- Fixed part of a drone motor: it joins the aircraft's arm to the stator core and carries the rotor's bearings. Heights are from the arm's face, on the motor's axis.
- Arm: four M3 screws, equally spaced on a 19 mm circle, enter 3 to 5 mm. Nothing may stand past the face.
- Two bearings, 5 x 11 x 5, at 2.8 to 7.8 and 20 to 25 mm. Touch only their outer rings, outside 9.4 mm diameter. Thrust pushes the lower one away from the arm; preload pushes the upper one toward it.
- A 7 mm washer and a screw head turn below the lower bearing and go in from the arm's side.
- Stator core, 10 to 25 mm: bore 13.5 mm with a flat 6.55 mm from the axis. Seen from the propeller, the flat is 6.5° clockwise of the midline between two screws.
- Wires lie round the axis from 5.2 to 10 mm; stay within 15 mm diameter there. The core's lower end has 0.2 mm of epoxy on it outside 14.8 mm diameter; its shoulder must stay inside that.
- The rotor's air gap is 0.2 mm.
- Loads: 45.5 N thrust, 0.88 N m. Outdoors, −20 to 80 °C.
- 50,000 a year.

A 0.2 mm air gap leaves no room for stacked errors, so plate and tube are one piece of 7075-T6 aluminium. It is turned from bar and milled, and the tube and both 10.99 mm bearing seats are finished last in one chucking.

A 9.6 mm step between the seats takes thrust from below and preload from above, and touches only outer rings. The lower seat opens to 12.2 mm at the face, which leads the bearing in. At 80 °C the aluminium seats grow about 0.007 mm more than the steel rings, which takes most of the 0.01 mm press, so the outer rings go in with retaining compound.

The core slides on a 13.48 mm tube with a flat at 6.45 mm, 0.1 mm clear of the core's. A 0.6 mm chamfer leads it on. The 14.6 mm boss ends at 10 mm as the core's shoulder and stays inside the wires.

Four lobes 6.3 mm wide leave 1.65 mm of metal round each M3 thread. The plate is 3.5 mm thick, so longer screws pass through into free room. At 9.5 mm radius the torque puts 0.88 / 0.0095 / 4 = 23 N on each screw.

The part in build123d (millimetres):

```python
"""Base. Mounting plate and bearing tube in one piece."""

from build123d import *

LEAD_IN = 0.3  # chamfer of ends that enter a fit
BASE_TURN = -2
STATOR_TURN = -8.5
CORE_Z = 10
CORE_L = 15
CORE_BORE = 13.5
CORE_FLAT = 6.55  # axis to the flat that clocks the core
CORE_END_Z = CORE_Z + CORE_L
BEARING_D = 11
BEARING_W = 5
LOWER_BEARING_Z = 2.8
UPPER_BEARING_Z = CORE_END_Z - BEARING_W
BOLT_CIRCLE = 19  # mounting face of 31-size multirotor motors: 4 x M3 on 19 mm
BOLTS = 4
BOLT_D = 3
BOLT_SINK_D = 3.3
LOBE_W = 6.3
WAIST_D = 15
WAIST_R = 2
PLATE_T = 3.5
PLATE_EDGE = 0.3
MOUTH_D = 12.2
BOSS_D = 14.6  # its end is the core's shoulder
TUBE_D = CORE_BORE - 0.02  # a close seat for retaining compound, which centres the core
TUBE_FLAT = CORE_FLAT - 0.1  # the core goes on within 3 degrees either way
TUBE_EDGE = 0.6  # leads the core onto both the round and the flat
BEARING_SEAT_D = BEARING_D - 0.01  # light press
RELIEF_W, RELIEF_H = 0.8, 0.15  # grooves at shoulders
CORNER_R = 0.4  # turned inside corners
STEP_D = 9.6  # the step between the bearings touches only their outer rings


def base_outline(grow=0.0):
    """Four lobes on a round waist; with grow, the line that runs that far outside them."""
    waist = WAIST_D / 2 + grow
    with BuildSketch() as outline:
        Circle(waist)
        with PolarLocations(BOLT_CIRCLE / 4, BOLTS, 45):
            SlotCenterToCenter(BOLT_CIRCLE / 2, LOBE_W + 2 * grow)
        if grow < WAIST_R:
            fillet(outline.vertices().filter_by(lambda v: abs(Vector(v).length - waist) < 0.01 and abs(v.Y) > 0.01), WAIST_R - grow)
    return outline.sketch


seat, step, tube, boss = BEARING_SEAT_D / 2, STEP_D / 2, TUBE_D / 2, BOSS_D / 2
step_z = LOWER_BEARING_Z + BEARING_W
with BuildPart() as base:
    with BuildSketch(Plane.XZ) as section:
        Polygon((MOUTH_D / 2, 0), (BOLT_CIRCLE, 0), (BOLT_CIRCLE, PLATE_T), (boss, PLATE_T), (boss, CORE_Z),
                (tube - RELIEF_H, CORE_Z), (tube - RELIEF_H, CORE_Z + RELIEF_W), (tube, CORE_Z + RELIEF_W),
                (tube, CORE_END_Z - TUBE_EDGE), (tube - TUBE_EDGE, CORE_END_Z), (seat + LEAD_IN, CORE_END_Z), (seat, CORE_END_Z - LEAD_IN),
                (seat, UPPER_BEARING_Z), (step, UPPER_BEARING_Z), (step, step_z), (seat + RELIEF_H, step_z),
                (seat + RELIEF_H, step_z - RELIEF_W), (seat, step_z - RELIEF_W), (seat, MOUTH_D / 2 - seat), align=None)
        fillet(section.vertices().sort_by_distance((boss, PLATE_T))[0], CORNER_R)
    revolve()
    extrude(base_outline(), CORE_END_Z, mode=Mode.INTERSECT)
    chamfer(base.faces().sort_by(Axis.Z)[0].outer_wire().edges(), PLATE_EDGE)
    with Locations(Rot(0, 0, STATOR_TURN - BASE_TURN) * Pos(TUBE_FLAT, 0, CORE_Z)):
        Box(tube, TUBE_D, CORE_L, align=(Align.MIN, Align.CENTER, Align.MIN), mode=Mode.SUBTRACT)
    with Locations(Rot(180, 0, 0)), PolarLocations(BOLT_CIRCLE / 2, BOLTS, 45):
        CounterSinkHole(BOLT_D / 2, BOLT_SINK_D / 2, CORE_Z, 90)

result = base.part
```
